- Holds an encoder's code disc on the rear end of a motor shaft.
- Shaft end: a bronze tube, 4.98 mm outside and 3.7 mm inside, turning at up to 750 r/min with almost no load. It ends 2.4 mm behind the disc, and a driver's slot 1 mm wide and 1 mm deep crosses its end.
- Code disc: 16 mm outside, 7 mm bore, 0.2 mm thick, bonded on. Its 500 lines face the motor, on a track of 6.65 mm radius.
- A sensor faces that track at a gap of 1.1 mm, set at assembly by sliding the disc along the shaft. The sensor's board lies close under the disc, so nothing may stand out past the code face.
- Behind the disc, the housing leaves 3.0 mm.
- An M1.6 × 3 set screw is to hold the position.
- 1,500 a year, indoors, under a cover.

The lines are 2π × 6.65 / 500 = 0.084 mm apart, so the disc must run true. The hub is turned from 6061. Its 5 mm bore, the pilot for the disc and the face behind the disc are all cut in one chucking, which keeps them concentric and square.

The pilot is 6.98 mm for the disc's 7 mm bore, and 0.2 mm long. It ends flush with the code face and takes nothing from the room over the board.

At 11 mm the hub backs the disc out to 5.5 mm radius. It also gives a wall of 3 mm, which the M1.6 × 3 set screw fills with thread. The hole sits halfway along the 2.6 mm length, and 0.4 mm stays free to the housing. A plain bore lets the hub slide until the feeler gauge fits. The hub is turned so that the screw stands a quarter turn from the shaft's slot and meets the wall. That wall is only (4.98 − 3.7) / 2 = 0.64 mm thick, so the screw is tightened lightly and secured with thread locker. The screw pushes the hub to one side by up to 0.01 mm, and the disc's play on the pilot can add another 0.01 mm. Together that is 0.02 / 0.084, a quarter of a line.

The part in FreeCAD (millimetres):

```python
"""Disc hub. Set on the motor shaft with a feeler gauge over the sensor. Z = 0 is the face that carries the code disc."""

import FreeCAD as App
import Part
from FreeCAD import Vector

DISC_BORE = 7
DISC_T = 0.2
DISC_HUB_D, DISC_HUB_BORE, DISC_HUB_L, DISC_PILOT_L = 11, 5, 2.6, DISC_T  # the pilot ends flush with the code face
SET_TAP_D = 1.6


def turned(profile):
    """Revolves a half section of (radius, z) about Z."""
    points = [Vector(r, 0, z) for r, z in profile]
    section = Part.Face(Part.makePolygon(points + points[:1]))
    return section.revolve(Vector(0, 0, 0), Vector(0, 0, 1), 360)


def chamfered_mouth(point, way, d, mouth):
    """A 45 degree lead-in on a hole of diameter d that opens toward way."""
    return Part.makeCone(mouth / 2, d / 2, (mouth - d) / 2, point, -way)


DISC_PILOT_D, HUB_EDGE = DISC_BORE - 0.02, 0.15
HUB_PROFILE = [(DISC_PILOT_D / 2, -DISC_PILOT_L), (DISC_PILOT_D / 2, 0), (DISC_HUB_D / 2, 0),
               (DISC_HUB_D / 2, DISC_HUB_L - HUB_EDGE), (DISC_HUB_D / 2 - HUB_EDGE, DISC_HUB_L)]

hub = turned([(0, -DISC_PILOT_L), *HUB_PROFILE, (0, DISC_HUB_L)])
hub = hub.cut(Part.makeCylinder(DISC_HUB_BORE / 2, DISC_HUB_L + DISC_PILOT_L + 2, Vector(0, 0, -DISC_PILOT_L - 1)))
hub = hub.cut(chamfered_mouth(Vector(0, 0, -DISC_PILOT_L), Vector(0, 0, -1),
                              DISC_HUB_BORE, DISC_HUB_BORE + 2 * HUB_EDGE))
hub = hub.cut(Part.makeCylinder(SET_TAP_D / 2, DISC_HUB_D, Vector(0, 0, DISC_HUB_L / 2), Vector(1, 0, 0)))

result = hub.removeSplitter()
Part.show(result)
```
